Outer skin and edges of the rear door of a dust extractor, through which filter and drawer are taken out.

- Datum: lower corner on the lock side, outer face. x runs to the hinges, y up, z inward.
- An inner skin, 640 x 548, closes the door at z 26.5.
- A steel tube, 50 x 25 and 535 long, lies inside along the hinged edge and takes the hinges' load.
- Two hinge sockets, 20 thick and 45 long, are joined to the outside of that edge from y 94 and y 434.
- Lock at x 78, y 274: its body is 22 across with two upright flats 20 apart. Its lever of 90 is turned with 36 N, and the body must not turn with it.
- The door's seal pushes back with about 320 N all round.
- The door is lifted off by hand.
- 150 a year.

Together with the inner skin this tray makes a closed box, which stays flat against the seal's 320 N although the sheet is thin. I use 1.5 mm DC01, a soft sheet that folds cleanly. At 2 mm the tray would weigh 1.6 kg more, on a door that is lifted by hand.

Four edges are folded up to 26.5. That leaves 25 inside, so the tube touches both skins. The corners are left open for welding.

The hinge sockets would pull on a 1.5 mm edge. Behind each of them, two holes of 8 let the edge be plug welded to the tube, which then takes the load.

The lock's hole is 22.5 wide with flats 20.2 apart. They hold the body against 36 x 90 = 3240 N mm from the lever, which a round hole would leave to the clamping of its nut.

Outline and holes are laser cut in the flat, so no press tool is needed.

The model, in CadQuery:

```python
"""Filter door tray."""

from math import sqrt
import cadquery as cq

THIN = 1.5
STILE_H = 25
PLUG_WELD = 8
KNUCKLE_L = 45
HINGE_WASHER = 2
PIN_COLLAR = 4
FILTER_HINGE_ZS = (960, 1300)
LUG_T = 10
KNUCKLE_Z = LUG_T + PIN_COLLAR + HINGE_WASHER
FILTER_DOOR_Z = 882
FILTER_DOOR_W = 640
FILTER_DOOR_H = 548
LOCK_IN = 78


def flange(a, b, depth, t, relief):
    """A flange folded up along the edge from a to b of the flat sheet, short of each corner by the relief."""
    edge = cq.Vector(*b) - cq.Vector(*a)
    along = edge.normalized()
    inward = cq.Vector(0, 0, 1).cross(along)
    across = cq.Plane(origin=cq.Vector(*a) + along * relief, xDir=inward, normal=along)
    c = sqrt(0.5)
    return (
        cq.Workplane(across)
        .moveTo(-2 * t, depth)
        .lineTo(-2 * t, 2 * t)
        .threePointArc((-2 * t * c, 2 * t * (1 - c)), (0, 0))
        .lineTo(t, 0)
        .lineTo(t, t)
        .lineTo(0, t)
        .threePointArc((-t * c, t * (2 - c)), (-t, 2 * t))
        .lineTo(-t, depth)
        .close()
        .extrude(edge.Length - 2 * relief)
    )


def pan(w, h, depth, t, relief):
    """A sheet on z = 0 with a flange folded up along each edge; the corners stay open for the weld."""
    u, v = w - 2 * t, h - 2 * t
    flat = [(2 * t, 2 * t, 0), (u, 2 * t, 0), (u, v, 0), (2 * t, v, 0)]
    body = cq.Workplane("XY", origin=flat[0]).box(w - 4 * t, h - 4 * t, t, centered=False)
    for a, b in zip(flat, flat[1:] + flat[:1]):
        body = body.union(flange(a, b, depth, t, relief))
    return body


def door_tray(w, h, hinge_ys):
    """The outer skin; plug welds tie its flange to the stile behind each knuckle."""
    welds = (
        cq.Workplane("YZ", origin=(w - THIN, 0, 0))
        .pushPoints([(y + KNUCKLE_Z + KNUCKLE_L * k / 4, THIN + STILE_H / 2) for y in hinge_ys for k in (1, 3)])
        .circle(PLUG_WELD / 2)
        .extrude(2 * THIN)
    )
    return pan(w, h, STILE_H + THIN, THIN, THIN / 2).cut(welds)


lock_hole = (
    cq.Workplane("XY")
    .circle(22.5 / 2)
    .extrude(8, both=True)
    .intersect(cq.Workplane("XY").box(20.2, 30, 16))
    .translate((LOCK_IN, FILTER_DOOR_H / 2, 0))
)

result = door_tray(FILTER_DOOR_W, FILTER_DOOR_H, [z - FILTER_DOOR_Z for z in FILTER_HINGE_ZS]).cut(lock_hole)
```
